The moving plate of a spring-applied motor brake: springs push it onto a lined disc, and a magnet pulls it back. Positions run rearward from the magnet's pole face.
- Magnet: poles from 30 to 45 and from 60 to 77 mm in diameter; gap 0.2 mm new, 0.4 worn.
- Six springs, 290 N together, on a 68.5 mm circle at 30° and every 60°.
- Lining: 49 to 59 mm in diameter, its face at 4.9 with the brake on.
- Three fixed sleeves of 6.5 mm, same circle, at 75°, 195° and 315°: they guide the plate and take 2.75 N m. Rock here: 0.3° at most.
- Three screw heads, 7 mm across and 4 high, stand on the pole face, on the same circle, at 0°, 120° and 240°.
- Turning hub: 40 mm across, its coned end reaching to 3.8; a circlip beyond it sweeps 32 mm.
- 1,200 a year.

Soft S235 suits the magnet, and a flat plate suits the laser. With 0.2 mm of gap the thickness comes to 4.7 mm, and both faces are ground because the gap depends on them.

The outside is 77 mm, to cover the outer pole. Round holes for the sleeves would leave under 1 mm of steel at the rim, so I open them into notches. They are milled to 6.65 mm: the 0.15 mm of play at a radius of 34.25 mm lets the plate rock 0.25°. Three wider notches of 9 mm clear the screw heads.

The hub's end stands 1.1 mm inside the plate's rear face. A recess of 41 mm, 1.8 deep, gives it 0.7 mm of room when new and 0.5 when worn. The bore is 33 mm, so the circlip turns free. A thin phosphate slows rust and hardly builds up the faces. It must be ordered dry, without the usual oil, which would get on the lining and weaken the brake.

CAD program (CadQuery, mm):

```python
"""Armature. Its recess clears the hub's cone.

z = 0 is the rear face, which meets the lining 4.9 behind the pole face; z runs forward, to the magnet, and angles run anticlockwise as seen from there.
"""

import cadquery as cq

SIX = [60 * k for k in range(6)]
BRAKE_D = 77
BRAKE_PCD = 68.5
ARMATURE_T = 4.7
ARMATURE_BORE = 33
ARMATURE_RECESS = (41, 1.8)
GUIDE_D = 6.5
GUIDE_PLAY = 0.15
HEAD_NOTCH_W = 9
MOUNTING_ANGLES = SIX[::2]
GUIDE_ANGLES = [a + 15 for a in SIX[1::2]]


def notched_ring(bore, outside, notches, thickness):
    """A plate with open notches (angles, width) on the brake's screw circle."""
    plate = cq.Workplane("XY").circle(outside / 2).circle(bore / 2).extrude(thickness)
    for angles, width in notches:
        slots = (
            cq.Workplane("XY")
            .polarArray((BRAKE_PCD + width) / 2, angles[0], 360, len(angles))
            .slot2D(2 * width, width)
            .extrude(thickness)
        )
        plate = plate.cut(slots)
    return plate


armature = notched_ring(
    ARMATURE_BORE,
    BRAKE_D,
    [(GUIDE_ANGLES, GUIDE_D + GUIDE_PLAY), (MOUNTING_ANGLES, HEAD_NOTCH_W)],
    ARMATURE_T,
)
recess = cq.Workplane("XY").circle(ARMATURE_RECESS[0] / 2).extrude(ARMATURE_RECESS[1])

result = armature.cut(recess)
```
